- Fixed bearing block of a horizontal ball screw, at the motor end of a slide; 150 a year.
- Datum: screw axis and the block's rear face.
- It stands in a channel 90 mm wide inside, whose floor lies 40 mm below the axis. Four M6 × 20 countersunk screws come up through this floor, 9 mm thick here, at ±12 and ±39 mm across, 15 mm from the rear face. A cover strip rests on it 28 mm above the axis, held by two M4 screws at ±24 mm across, also 15 mm from the rear face.
- Bearings: a pair, 15 × 32 × 9 mm, put in from the rear. The motor mount's 3 mm spigot clamps them through a 0.5 mm shim; its M5 screws lie at ±39 mm across, ±14 mm in height.
- Two M14 × 1.5 shock absorbers, ±35 mm across at axis height, face forward: 45 J each over 12 mm.
- As they close, the screw's nut comes to 31 mm from the datum face. Four M5 screw heads, 5 mm high, stand on it on a 50 mm circle, at 30° to each side of the horizontal.
- Screw thrust: 1 kN peak.

The absorbers, not the screw, load this block most. Stopping 90 J over 12 mm means at least 7.5 kN, acting 40 mm above the channel's floor. The block wants to tip about its rear edge, and four M6 screws in the middle of its 30 mm length hold it: 7.5 × 40 / 15 / 4 = 5 kN each. They get 11 mm of thread in 6061-T6.

The same 7.5 kN pushes the block back along the channel, and there the screws' grip alone doesn't hold it. At about 10 kN of preload each and a friction of 0.15, that is 4 × 10 × 0.15 = 6 kN, 1.5 kN too little. So two 8 × 20 mm dowels go up through the channel's floor, at ±25 mm across in the middle of the block's length. Flush with the floor's underside, they reach 11 mm into the block, whose holes are 12 mm deep. Even with no help from the screws, each dowel bears 3.75 kN: 75 MPa of shear, and 3750 / (8 × 9) = 52 MPa on the floor, which aluminium bears easily.

The channel's designer is asked for two 8 mm holes in the floor at the same places. Block and channel are bolted up bare and lined up, then drilled and reamed through both, and stay a pair. The holes in the block are reamed 0.03 mm under, so that the dowels sit tight there.

It is milled from bar, 89 mm wide, which leaves 0.5 mm to each wall, and 68 mm high.

The bearing seat is 21.5 mm deep: 18 mm of bearings, 0.5 mm of shim and 3 mm of spigot. Behind it, a 28 mm bore leaves a shoulder 8.5 mm thick. The screw's 1 kN puts only 5 MPa on it.

The absorbers screw through the full 30 mm. Four pockets, 10 mm wide and 5 mm deep, let the nut's screw heads dip in, so the slide loses no travel to them.

The part in OpenSCAD (millimetres):

```openscad
// Rear block.

$fn = 96;
eps = 0.01;

LEAD_IN = 0.5;
PLAY = 0.5;  // gap beside an extruded or bent wall
PRESS = 0.03;  // a dowel's tight hole is reamed this much under
SHIM = 0.5;  // nominal; chosen to fit
PITCH = [[4, 0.7], [5, 0.8], [6, 1]];
CORE = [[4, 3.3], [5, 4.2], [6, 5]];
BEARING_7002 = [15, 32, 9];  // bore, outer diameter, width
DRILL_POINT = 0.3;  // height of a 118 degree point, in diameters

NUT_20_CIRCLE = 50;
ABSORBER_M = 14;
BEAM_W = 100;
STRIP_Z = 77;
BEAM_WALL = 5;
SEAT_Z = 9;
AXIS_Z = 49;
SLIDE_BUFFER_X = 35;
REAR_BLOCK_T = 30;
END_BOLT_XS = [12, 39];
STRIP_BOLT_X = 24;
BLOCK_PIN_X = 25;
MOUNT_LIP = 3;
MOUNT_NECK = 28;
MOUNT_BOLTS = [39, 14];
END_BLOCK_W = BEAM_W - 2 * BEAM_WALL - 2 * PLAY;
SLIDE_SHOULDER = MOUNT_LIP + SHIM + 2 * BEARING_7002[2];  // from the rear face

REAR_BLOCK_MID = REAR_BLOCK_T / 2;
BOTTOM = SEAT_Z - AXIS_Z;
TOP = STRIP_Z - AXIS_Z;

// Holes start at z = 0 and run up along z.

module drilled(d, depth)
    rotate_extrude()
        polygon([[0, -eps], [d / 2, -eps], [d / 2, depth], [0, depth + DRILL_POINT * d]]);

module blind(m, thread) {
    translate([0, 0, -eps]) cylinder(d = m, h = thread + eps);
    drilled(lookup(m, CORE), thread + 3 * lookup(m, PITCH));
}

module through(d, depth)
    translate([0, 0, -eps]) cylinder(d = d, h = depth + 2 * eps);

// The room of a bearing seat or pilot bore, from z = 0 inward, with its lead-in.
module seat_room(d, depth)
    rotate_extrude()
        polygon([[0, -eps], [d / 2 + LEAD_IN + eps, -eps], [d / 2, LEAD_IN], [d / 2, depth], [0, depth]]);

module from_rear(x = 0, z = 0)
    translate([x, 0, z]) rotate([-90, 0, 0]) children();

module from_front(x = 0, z = 0)
    translate([x, REAR_BLOCK_T, z]) rotate([90, 0, 0]) children();

module from_bottom(x)
    translate([x, REAR_BLOCK_MID, BOTTOM]) children();

module from_top(x)
    translate([x, REAR_BLOCK_MID, TOP]) rotate([180, 0, 0]) children();

// The body of a block that stands between the beam's walls; the origin lies on the screw's axis.
module end_block(length)
    translate([-END_BLOCK_W / 2, 0, BOTTOM])
        cube([END_BLOCK_W, length, TOP - BOTTOM]);

difference() {
    end_block(REAR_BLOCK_T);

    from_rear() seat_room(BEARING_7002[1], SLIDE_SHOULDER);
    from_rear() through(MOUNT_NECK, REAR_BLOCK_T);

    for (s = [-1, 1]) {
        for (t = [-1, 1])
            from_rear(s * MOUNT_BOLTS[0], t * MOUNT_BOLTS[1]) blind(5, 12);
        from_front(s * SLIDE_BUFFER_X) through(ABSORBER_M, REAR_BLOCK_T);
        for (x = END_BOLT_XS)
            from_bottom(s * x) blind(6, 13);
        from_top(s * STRIP_BOLT_X) blind(4, 9);
        // Two dowels pass the absorbers' blow to the beam's floor
        from_bottom(s * BLOCK_PIN_X) drilled(8 - PRESS, 12);
    }

    // the nut's screw heads dip in here as the absorbers close
    for (a = [30, 150, 210, 330])
        from_front(NUT_20_CIRCLE / 2 * cos(a), NUT_20_CIRCLE / 2 * sin(a)) drilled(10, 5);
}
```
